A dust bin on a cleaning robot is open underneath. This part closes it, lets dusty air in and clean air out, and opens by finger for emptying. z is measured up from the deck on which the bin's rim stands; y is from the head's inner end.

- Bin mouth: 91.6 mm wide inside at y = 188, 85.6 mm at 356, with a pointed nose. Windows 2 mm high and 9.4 mm long start at z = 3.4 on both sides, at y = 235 and 335. Ribs inside end at z = 10.
- Two magnet pillars, 11.2 mm wide, stand at (39.5, 209) and (-38.5, 300); a finger bay, 24 mm wide, ends at y = 190. The bay's wall has a notch for a tab, 17 mm wide and open up to z = 3.7.
- Deck: air comes up at (21, 303) through a tapered seat for a 22 x 18 mm pipe. Cones 9 mm wide and 7 mm high stand at (0, 208) and (-14, 300).
- A filter frame, 45.3 x 33.3 mm, enters from below at y = 336, with a clip on each side catching at z = 16.
- 0.3 kg of dust; 3,000 a year.

Everything that passes through the floor of the bin belongs to this one piece, so I mould it in ASA like the bin.

The air pipe stands 20.5 mm above the deck and the filter tower 23.7 mm, so settled dust lies round them rather than in them, up to about 200 ml. The full 0.3 kg is more than that: some 270 ml, which would lie level about 6 mm over the pipe and 3 mm over the tower, and choke the mesh. As drawn, the bin must be emptied at 0.2 kg. To take the full 0.3 kg, the pipe must be 8 mm taller and the tower 5 mm, and the bin's roof 8 mm higher over both. Each millimetre on the pipe adds about 11 ml round them, so nearly 290 ml would then fit. I ask the bin's designer for that roof. Until it is raised, pipe and tower keep their present heights: the roof's inside comes down to about 26 mm above the deck over their outer corners, so the taller ones would strike it and the bin wouldn't close. The pipe's foot is a 25° cone, which finds its seat in the deck as the bin is set down. Hollow cones in the floor fit over those of the deck. The tower's top has five slots, 7.8 mm wide, whose bars support a mesh. Its side windows take the clips of the filter frame.

A wall round the edge fits the mouth with about 0.11 mm of play. Higher up it steps in, leaving about 1 mm for a foam seal, and it stops on the ribs.

Four barbs, 0.4 mm proud, snap into the windows. Their undersides slope at 45°, so pressing down the tab in the finger bay frees them. Slides in the mould form the barbs and the tower's windows.

The part in build123d (millimetres):

```python
"""Bin cover. The deck lies at z = 81 here, and x is from the bin's middle."""

import math
from build123d import *

WALL = 2.2
DRAFT = 1.0
FINE_DRAFT = 0.6  # on guides, ribs and bores
SEAM_TIP, SEAM_SIDE = 172, 186  # y of the chevron that the bin's inner end follows, at its middle and its sides
DECK_Z = 81
BIN_W = 48
BIN_CORNER, BIN_TIP, BIN_NOSE_W = 356, 379, 45
MAGNETS, PILLAR_D = [(39.5, 209), (-38.5, 300)], 11.2
CATCH_Y, CATCH_L, CATCH_Z, CATCH_H, CATCH_BARB, BIN_PLAY = (235, 335), 8, 84.4, 2, 0.4, 0.15
BIN_FLOOR = DECK_Z + 1.4
BIN_SEAL_Z = 87.5
BIN_STOP_Z = 91
BIN_SEAL_GAP = 1.05
BAY_W, BAY_END, TAB_W = 24, 190, 16  # room for a finger over the cover's tab
BIN_CONES, CONE_D, CONE_H, CONE_ANGLE = [(0, 208), (-14, 300)], 9, 7, 25  # they lead the bin to its seat
DUCT_X, DUCT_Y, DUCT_W, DUCT_L = 21, 303, 22, 18
PIPE_TOP = 101.5
FILTER_Y = 336
FILTER_W = 48
FILTER_L = 36
FILTER_TOP = 104.7
CLIP_W = 8
CLIP_Z = 97
CLIP_H = 3.6
CUT = Mode.SUBTRACT
SIDES = (1, -1)


def tan(degrees):
    return math.tan(math.radians(degrees))


def outline(points):
    """The face inside corners (x, y) or (x, y, radius), listed anticlockwise."""
    corners = []
    for before, here, after in zip(points[-1:] + points[:-1], points, points[1:] + points[:1]):
        at, radius = Vector(*here[:2]), here[2] if len(here) > 2 else 0
        a, b = ((Vector(*p[:2]) - at).normalized() for p in (before, after))
        half = math.radians(a.get_angle(b)) / 2
        run, rise = radius / math.tan(half), radius / math.sin(half) - radius
        corners.append((at + a * run, at + (a + b).normalized() * rise, at + b * run) if radius else (at,))
    edges = []
    for corner, following in zip(corners, corners[1:] + corners[:1]):
        edges += [Edge.make_three_point_arc(*corner)] if len(corner) == 3 else []
        edges += [Edge.make_line(corner[-1], following[0])] if (corner[-1] - following[0]).length > 1e-6 else []
    return Face(Wire(edges))


def both_sides(half):
    """An outline that is symmetric about x = 0, from its right half."""
    return half + [(-p[0], *p[1:]) for p in half[::-1] if p[0]]


def oblong(x, y, wide, long, radius=0):
    return [(x + i * wide / 2, y + j * long / 2, radius) for i, j in ((1, -1), (1, 1), (-1, 1), (-1, -1))]


def inset(points, by):
    """The same outline, moved inward."""
    moved = []
    for before, here, after in zip(points[-1:] + points[:-1], points, points[1:] + points[:1]):
        a, b = ((Vector(*q[:2]) - Vector(*p[:2])).normalized() for p, q in ((before, here), (here, after)))
        at = Vector(*here[:2]) + Vector(-a.Y - b.Y, a.X + b.X) * (by / (1 + a.dot(b)))
        radius = here[2] if len(here) > 2 else 0
        moved.append((at.X, at.Y, radius and max(radius - math.copysign(1, a.cross(b).Z) * by, 1)))
    return moved


def prism(points, start, end, draft=DRAFT):
    """The outline at height start, drawn to height end; it narrows on the way by the draft."""
    solid = Solid.extrude(outline(points).moved(Pos(0, 0, start)), (0, 0, end - start))
    sides = [face for face in solid.faces() if abs(face.normal_at().Z) < 0.5]
    return solid.draft(sides, Plane((0, 0, start), z_dir=(0, 0, end - start)), draft) if draft else solid


def along_y(section, start, end):
    """A section of corners (x, z), drawn along y."""
    return Solid.extrude(Plane.XZ.offset(-start) * outline(section), (0, end - start, 0))


def peg(at, d, start, end, draft=FINE_DRAFT):
    """A round boss or hole, d across at height start; it narrows toward end by the draft."""
    plane, long = Plane((*at, start), z_dir=(0, 0, end - start)), abs(end - start)
    return Solid.make_cone(d / 2, d / 2 - long * tan(draft), long, plane) if draft else Solid.make_cylinder(d / 2, long, plane)


def spigot(play=0.0):
    """The cone at the foot of the bin's pipe, which sits in the deck."""
    return prism(oblong(DUCT_X, DUCT_Y, DUCT_W + 3.2 + 2 * play, DUCT_L + 3.2 + 2 * play, 2), DECK_Z - WALL, DECK_Z, -CONE_ANGLE)


def bin_cones(grow, start):
    return [peg(at, CONE_D + 2 * (grow - (start - DECK_Z) * tan(CONE_ANGLE)), start, DECK_Z + CONE_H + grow, CONE_ANGLE) for at in BIN_CONES]


def bin_plan():
    side = SEAM_SIDE + 2
    return both_sides([(0, SEAM_TIP + 2.2, 38), (BIN_W, side, 5), (BIN_NOSE_W, BIN_CORNER, 12), (0, BIN_TIP + 2, 20)])


def bin_side(y):
    """x of the inside of the bin's right-hand wall, at its rim."""
    return BIN_W - WALL + (BIN_NOSE_W - BIN_W) * (y - SEAM_SIDE - 2) / (BIN_CORNER - SEAM_SIDE - 2)


def pillars(grow=0.0):
    """The plan of the two that stand on the bin's walls and carry its magnets."""
    r = PILLAR_D / 2 + grow
    return [oblong(x + math.copysign(10, x), y, 2 * r + 20, 2 * r, r - 0.5) for x, y in MAGNETS]


def finger_bay(grow=0.0):
    """The plan of its wall, in the bin's inner end."""
    return inset(oblong(0, BAY_END - 15, BAY_W, 30, 6), -grow)


def cover_barb(side, y):
    """Leads in at a low angle, and lets go at 45 degrees when a finger presses the cover's tab down."""
    wall = bin_side(y) - (CATCH_Z - DECK_Z + 1) * tan(DRAFT)
    root, tip, low = wall - 1, wall + CATCH_BARB, CATCH_Z + CATCH_BARB - 0.7
    section = [(root, low), (tip - 0.7, low), (tip, low + 0.7), (tip - 0.7, CATCH_Z + CATCH_H + 0.6), (root, CATCH_Z + CATCH_H + 0.6)]
    return along_y([(side * x, z) for x, z in section[::side]], y - CATCH_L / 2, y + CATCH_L / 2)


def bin_opening(play, start, end):
    """What fits into the bin from below with this play all round."""
    return prism(inset(bin_plan(), WALL + play), start, end) - [prism(plan, start, end, -DRAFT) for plan in pillars(play) + [finger_bay(play)]]


def bin_cover_body():
    floor = BIN_FLOOR + 2
    with BuildPart() as body:
        add([bin_opening(BIN_PLAY, BIN_FLOOR, BIN_SEAL_Z), bin_opening(BIN_SEAL_GAP + 0.1, BIN_SEAL_Z, BIN_STOP_Z)])
        add(bin_opening(BIN_SEAL_GAP + 1.5, BIN_STOP_Z, floor), mode=CUT)
        add(prism(oblong(0, BAY_END - 6, TAB_W, 14, 2), BIN_FLOOR, floor))  # the tab
        add(prism(oblong(0, FILTER_Y, FILTER_W + 4, FILTER_L + 4, 5), BIN_FLOOR + 1, FILTER_TOP))
        add(prism(oblong(DUCT_X, DUCT_Y, DUCT_W + 4, DUCT_L + 4, 2), BIN_FLOOR + 1, PIPE_TOP, FINE_DRAFT))
        add(bin_cones(2, BIN_FLOOR + 1) + [cover_barb(side, y) for side in SIDES for y in CATCH_Y])
    return body.part


def clip_window(side, reach=4):
    """Through the filter's tower, for a clip of the filter's frame."""
    return prism(oblong(side * (FILTER_W + reach - 1) / 2, FILTER_Y, reach + 1, CLIP_W + 0.6), CLIP_Z - 0.1, CLIP_Z + CLIP_H + 0.2, 0)


collar = 3.2 + 2 * WALL * tan(CONE_ANGLE)
with BuildPart() as cover:  # closes the bin from below, with the fan's pipe and the filter's tower
    add(bin_cover_body())
    add([spigot(), prism(oblong(DUCT_X, DUCT_Y, DUCT_W + collar, DUCT_L + collar, 2 + WALL * tan(CONE_ANGLE)), DECK_Z, BIN_FLOOR, 0)])
    add(prism(oblong(DUCT_X, DUCT_Y, DUCT_W + 0.2, DUCT_L + 0.2, 1), DECK_Z - WALL, PIPE_TOP, FINE_DRAFT), mode=CUT)
    add([prism(oblong(0, FILTER_Y, FILTER_W, FILTER_L, 3), BIN_FLOOR, FILTER_TOP - 2), *bin_cones(0.3, BIN_FLOOR)], mode=CUT)
    add([prism(oblong(k * 9.3, FILTER_Y, 7.8, FILTER_L - 3, 1.5), FILTER_TOP - 2, FILTER_TOP, 0) for k in range(-2, 3)], mode=CUT)
    add([clip_window(side) for side in SIDES], mode=CUT)

result = cover.part
```
